- The user's on and stop button in a toy quadcopter's silver roof. It should look like part of that roof.
- Datum: top centre of the switch's plunger, at rest.
- Switch: plunger Ø3.4, standing 3.5 mm clear of the switch's body, travel 0.25 mm, 1.6 N, with its own return spring.
- Roof: a Ø11 hole on the same axis, flared to 11.8 at its underside, 5.5 mm above the datum. The outer surface is 8.1 mm above.
- The roof is lowered over the button in assembly. It must never press the switch, whatever the tolerances, and the button must not fall out when the craft is upside down.

The switch brings its own spring, so the button only has to pass a push through the roof and stay captive. I mould it in ABS and spray it silver like the roof.

The cap is 10.6 mm across, 0.2 mm a side inside the hole, and stands 0.2 mm proud, so a finger finds it. A 12.8 mm flange under the roof keeps it in. The flange's top lies 0.5 mm below the roof's underside, so closing the body leaves the switch alone.

A hollow stem reaches 2.6 mm down over the plunger, with a lead-in, and a cross of ribs inside it rests on the plunger's top. That centres the button before the roof arrives. It still leaves 0.9 mm above the switch's body, more than the travel. The top and flange are 1.1 mm thick, and the gate is on the flange, out of sight.

A plain step in the bore, Ø2.5 at the top, would be simpler than the cross, but it would put 1.15 mm of wall behind the 1.1 mm top and sink a ring into the face that shows, which silver paint won't hide. So the bore runs up to the top, narrowing from Ø3.5 at the datum to Ø3.4 for draft, and the stem's wall is 0.7 mm at the root (Ø4.8 outside), under two thirds of the top's thickness. The cross's ribs are 0.6 mm thick at the top and 0.5 mm at the datum, where they end.

The part in FreeCAD (millimetres):

```python
"""Power button. From the top of the switch's plunger, over which its hollow stem stands."""

import FreeCAD as App
import Part
from FreeCAD import Vector

RIB = 1.1
LEAD_IN = 0.3
BUTTON_D = 10.6
BUTTON_TOP = 52.3
BUTTON_SEAT = 49.5
BUTTON_PLAY = 0.5  # over its flange, so that closing the canopy never presses the switch
BOARD_T = 1.0
FLIGHT_Z = 36
PLUNGER = (3.4, 7)
BUTTON_SOCKET = 2.6
CROSS = 0.6  # ribs in the bore, thin enough not to sink the top

foot = FLIGHT_Z + BOARD_T + PLUNGER[1]
top, seat, r, bore = BUTTON_TOP - foot, BUTTON_SEAT - BUTTON_PLAY - foot, BUTTON_D / 2, PLUNGER[0] / 2 + 0.05


def profile(points, y=0):
    """A face parallel to the XZ plane, from its (x, z) corners."""
    corners = [Vector(x, y, z) for x, z in points]
    return Part.Face(Part.makePolygon(corners + corners[:1]))


button = profile([
    (0, top - RIB), (bore - 0.05, top - RIB), (bore, 0), (bore, LEAD_IN - BUTTON_SOCKET), (bore + LEAD_IN, -BUTTON_SOCKET), (bore + 0.6, -BUTTON_SOCKET),
    (bore + 0.65, top - RIB), (r - RIB - 0.1, top - RIB), (r - RIB, seat - RIB), (r + 1.1, seat - RIB), (r + 1.1, seat),
    (r, seat), (r - 0.05, top - LEAD_IN), (r - 0.35, top), (0, top),
]).revolve(Vector(0, 0, 0), Vector(0, 0, 1), 360)

# the cross that rests on the plunger; its ends run into the stem's wall
reach = bore + 0.3
bar = profile([
    (-CROSS / 2, top - RIB), (0.05 - CROSS / 2, 0), (CROSS / 2 - 0.05, 0), (CROSS / 2, top - RIB),
], -reach).extrude(Vector(0, 2 * reach, 0))
cross = bar.fuse(bar.rotated(Vector(0, 0, 0), Vector(0, 0, 1), 90)).removeSplitter()

result = button.fuse(cross).removeSplitter()
Part.show(result)
```
